Empty glass bottles, 62 mm in diameter and 330 mm tall, travel along a belt table. On the operator's side a rail must keep them from falling off. It is one straight piece, 30 a year.

Two flat stainless posts stand at the table's edge, 1,734 mm apart between centres, each 35 mm wide. The rail is welded to their inner faces, with its middle 68 mm above the belt. The posts end 78 mm above the belt. The belt's edge lies 22.5 mm inside those faces, and the rail must not overhang it. No post may stand in between, because the operator reaches in there.

Operators lean on the rail. Reckon with 300 N at mid-span, pushing level toward the bottles. It may spring, but it must not stay bent. Splinters and daily hosing are normal, and bottles can slide along the rail.

The free span decides the section. With 300 N in the middle of 1,734 mm, and the ends taken as hinged, the moment is 300 x 1,734 / 4 = 130 N m.

A flat bar of 20 x 15 mm, with the 15 mm lying in the direction of the push, has a section modulus of 750 mm³. It sees 173 MPa, below the 210 MPa or so at which stainless 304 yields. At 12 mm it would see 271 MPa and stay bent. By the same reckoning the bar springs in by up to 30 mm. The welded ends will reduce that.

The bar's 15 mm stays 7.5 mm short of the belt's edge. Its 20 mm height ends level with the posts and gives the bottles a smooth face on their straight body.

It is sawn from stock to 1,769 mm, flush with the posts' outer edges. Solid bar has no cavity to hold water or splinters, and it needs no further machining.

The part in CadQuery (millimetres):

```python
"""Near guide rail."""

import cadquery as cq

TABLE_X0 = -2630
COVER_SCREW_IN = 18
FENCE_H = 20
FENCE_T = 15
FENCE_POST_W = 35
FENCE_POST_X = (TABLE_X0 + COVER_SCREW_IN, -878)
NEAR_FENCE_L = FENCE_POST_X[1] - FENCE_POST_X[0] + FENCE_POST_W
width = FENCE_T
height = FENCE_H
length = NEAR_FENCE_L

result = cq.Workplane("XY").box(length, width, height)
```
